The last mitre gear of a robot's wrist turns in two ball bearings, and this part holds them in the hand's iron housing. Take the housing's faced wall as zero, forward as positive.

- The wall has an 80 mm bore, 28 mm deep, and four M6 threads at (±22, ±41) mm. The room in front is 112 mm across.
- Bearings: 40 × 62 × 12 mm, one from −22 to −10 mm, the other from 31 to 43 mm.
- The gear sits behind the rear bearing and pushes forward with about 1.1 kN. The front bearing's outer ring must be free to float.
- On one side, in the direction of the 22 mm offsets, screw tips of another reducer reach to 45 mm from the axis, close in front of the wall.
- Gear oil all round.
- 150 a year.

The bearing within the wall and the one in front of it must share one axis, so a single turned sleeve holds them and is fitted with the gear as a unit. C45 is enough, as nothing runs on the part itself.

A 79.96 mm spigot centres it in the wall. Between the two 62 mm seats a 57 mm land gives the rear bearing its shoulder at −10 mm, and the gear's thrust goes from there through the four screws into the housing. The land ends 0.1 mm short of the front bearing, whose ring can therefore float.

The collar in front is 108 mm across and 43 mm long. One side is milled flat at 43 mm from the axis, 2 mm clear of the screw tips, and still leaves 12 mm of wall outside the bearing. The four M6 heads are sunk into the collar, so the screws grip 25 mm instead of 43.

The model, in CadQuery:

```python
"""Twist cartridge."""

import cadquery as cq

LEAD = 0.5
PLAY = 0.04
SLIP = 0.1
HOUSED = 0.02
CLEAR = {3: 3.4, 4: 4.5, 5: 5.5, 6: 6.6, 8: 9, 10: 11, 12: 13.5, 16: 17.5, 20: 22}
SINK = {5: 10, 6: 11, 8: 15, 10: 18, 12: 20, 16: 26}

TWIST_CARTRIDGE_SCREWS = [(22, 41), (-22, 41), (-22, -41), (22, -41)]

spigot = (80 - PLAY) / 2
flange = 108 / 2
seat = (62 + HOUSED) / 2
bore = 57 / 2

outside = [
    (spigot - LEAD, -22), (spigot, -22 + LEAD), (spigot, 0),
    (flange - LEAD, 0), (flange, LEAD), (flange, 43 - LEAD), (flange - LEAD, 43),
]
inside = [
    (seat + LEAD, -22), (seat, -22 + LEAD), (seat, -10),
    (bore + LEAD, -10), (bore, -10 + LEAD), (bore, 31 - SLIP - LEAD), (bore + LEAD, 31 - SLIP),
    (seat, 31 - SLIP), (seat, 43 - LEAD), (seat + LEAD, 43),
]

# the flat passes the bend reducer's screws
flat = cq.Workplane("XY", origin=(43, 0, -0.5)).box(27, 110, 44, centered=(False, True, False))

result = (
    cq.Workplane("XZ")
    .polyline(outside + inside[::-1])
    .close()
    .revolve(360, (0, 0, 0), (0, 1, 0))
    .faces(">Z")
    .workplane(origin=(0, 0, 43))
    .pushPoints(TWIST_CARTRIDGE_SCREWS)
    .cboreHole(CLEAR[6], SINK[6], 43 - 25)
    .cut(flat)
)
```
